A planet gear turns on ten loose needles, 2.5 x 9.8 mm, that run directly on your pin and should fill the ring without a cage. The pin is held in both walls of a steel carrier. Taking the inner face of the thick wall as datum, the other wall starts at 11 mm, and its hole has a flat floor at 14.5 mm on which the pin must stand. In the thick wall the pin may reach back 7 mm; the last millimetre of that 8 mm wall is needed for securing it. The holes are reamed 0.015 mm smaller than the pin, and the reamer leaves a ledge 0.5 mm high, with a bore of 5.4 mm, round the floor. The pin carries 667 N, and 2 kN at an emergency stop, in grease. 36,000 are needed a year.

The needles fix the diameter. Ten touching needles of 2.5 mm have their centres on a circle of 2.5 / sin 18° = 8.09 mm, so a pin of 5.6 mm closes the ring with almost no gap. The length is 7 + 11 + 3.5 = 21.5 mm.

Since the needles run on it, the pin is bearing steel 100Cr6, cut from bar on a lathe, hardened through and ground. It is one plain cylinder with no shoulder, so it can be ground in one pass and pressed in from one side.

Both ends have a 0.6 mm chamfer. That leads the pin into the tight holes and just clears the 0.5 mm ledge, so the pin stands on the floor itself. There is nothing to spare: at the ledge's top the pin measures 5.6 - 2 x 0.1 = 5.4 mm, as wide as the ledge's bore. So the chamfer may come out at 0.6 to 0.7 mm, but never smaller.

Bending is mild: at an emergency stop, 2,000 N spread over the 11 mm gap gives 2,000 x 11 / 8 = 2.75 N m, or 160 MPa.

CAD program (build123d, mm):

```python
"""Planet pin small. z = 0 is its end in the thick wall, 7 mm behind the brief's datum; +Z points to the hole's floor."""

import math
from collections import namedtuple
from types import SimpleNamespace as Sizes
from build123d import *

EDGE = 0.3
SPIGOT_PLAY = 0.02
SEAT_PLAY = 0.01  # H6 round the carriers' ball bearings: a carrier slides home by hand, turned until its teeth find the mesh
SHAFT_PLAY = 0.025
GAP = 0.5
PIN_LEAD = 0.6
SUN = 18
PLANET = 27
RING = 72
NEEDLE_PLAY = 0.005
REAR_WALL = 8
SUN_SEAT = REAR_WALL - GAP  # the sun is wider than its planets
Ring = namedtuple("Ring", "bore outer width")
BEARINGS = {
    "6004": Ring(20, 42, 12), "6006": Ring(30, 55, 13), "6807": Ring(35, 47, 7), "6810": Ring(50, 65, 7),
    "6903": Ring(17, 30, 7), "6904": Ring(20, 37, 9), "6905": Ring(25, 42, 9), "7202": Ring(15, 35, 11),
    "71807": Ring(35, 47, 7), "71810": Ring(50, 65, 7), "71908": Ring(40, 62, 12), "32906": Ring(30, 47, 12), "32006": Ring(30, 55, 17)}
SMALL = Sizes(  # the small gearheads' kit, to which this pin belongs
    name="small", module=0.6, face=10, pin=5.6, pin_length=21.5, needle=2.5, vent=3, washer=13, shank=8, shank_length=10, sun_press=0.035,
    cage=38, front_wall=3.5, opening=17, nose=16, window=20, window_radius=2.5, window_floor=4,
    rear="6807", relief=45.2, screw=3, circle=54, torque=27, radial=1200,
    hub="small", bearing="6904", seal=Ring(24, 32, 5), seal_sunk=3, motor_shaft=14, motor_depth=28, sleeve=17, neck=47, neck_end=26,
    clamp=31, clamp_width=10, clamp_at=5, clamp_offset=11.5, clamp_seat=4.5, clamp_thread=4, clamp_screw=12, adapter_screw=10, balance=4,
    adapter_circle=41, adapter_bore=35.5, adapter_web=3.5, plug=8, plug_key=4)
SLIM = Sizes(**vars(SMALL) | dict(  # the same gears, with an input for an 8 mm motor shaft
    hub="A", bearing="6903", seal=Ring(20, 30, 5), seal_sunk=2, motor_shaft=8, motor_depth=23, sleeve=11, neck_end=22.5,
    clamp=25, clamp_width=8, clamp_offset=9, clamp_thread=3, clamp_screw=10, balance=3, adapter_bore=33))
LARGE = Sizes(  # the large gearheads' kit
    name="large", module=0.8, face=13, pin=9.55, pin_length=24, needle=2, vent=4, washer=16, shank=12, shank_length=12, sun_press=0.048,
    cage=53, front_wall=4, opening=22, nose=21, window=27, window_radius=3.3, window_floor=5,
    rear="6810", relief=60.5, screw=4, circle=72, torque=75, radial=2400,
    hub="large", bearing="6905", seal=Ring(30, 40, 5), seal_sunk=0, motor_shaft=19, motor_depth=31, sleeve=22, neck=63, neck_end=23,
    clamp=37, clamp_width=11, clamp_at=9.5, clamp_offset=14, clamp_seat=6, clamp_thread=4, clamp_screw=12, adapter_screw=12, balance=4.5,
    adapter_circle=51, adapter_bore=42, adapter_web=4, plug=10, plug_key=5)
for kit in (SMALL, SLIM, LARGE):
    kit.orbit = kit.module * (SUN + PLANET) / 2
    kit.window_top = REAR_WALL + kit.face + 2 * GAP  # these two from the back of the carrier's rear bearing
    kit.top = kit.window_top + kit.front_wall
    kit.sun_width = kit.window_top + GAP - SUN_SEAT
    kit.ring_tip, kit.ring_root = round(kit.module * (RING - 1.7), 1), kit.module * (RING + 2.5)
    kit.ring_mouth = kit.ring_root + 0.2
    kit.planet_bore = kit.pin + 2 * kit.needle + NEEDLE_PLAY
    kit.spigot = BEARINGS[kit.rear].outer + SEAT_PLAY - SPIGOT_PLAY
    kit.motor_bore = kit.motor_shaft + SHAFT_PLAY


def outline(outside, inside=()):
    """Half section (r, z) from corners (diameter, z[, chamfer]) listed front to back. Square outer corners are broken."""
    inside = inside or [(0, outside[0][1]), (0, outside[-1][1])]
    corners = [(c[0] / 2, c[1], c[2] if len(c) > 2 else EDGE) for c in [*outside, *reversed(inside)]]
    corners = [c for c, before in zip(corners, corners[-1:] + corners) if math.dist(c[:2], before[:2]) > 1e-6]
    points = []
    for before, (r, z, size), after in zip(corners[-1:] + corners, corners, corners[1:] + corners[:1]):
        a, b = (Vector(p[0] - r, p[1] - z).normalized() for p in (before, after))
        if r and size and a.cross(b).Z > 0.999:
            points += [(r + way.X * size, z + way.Y * size) for way in (a, b)]
        elif abs(a.cross(b).Z) > 1e-6:
            points.append((r, z))
    return points


def half_section(points):
    with BuildSketch(Plane.XZ) as section:
        with BuildLine():
            Polyline(*points, close=True)
        make_face()
    return section.sketch


def pin_section(d, length, lead):
    return outline([(d, length, lead), (d, 0, lead)])


def pin(d, length, lead=EDGE):
    with BuildPart() as rod:
        revolve(half_section(pin_section(d, length, lead)), Axis.Z)
    return rod.part


kit = SMALL

result = pin(kit.pin, kit.pin_length, PIN_LEAD)
```
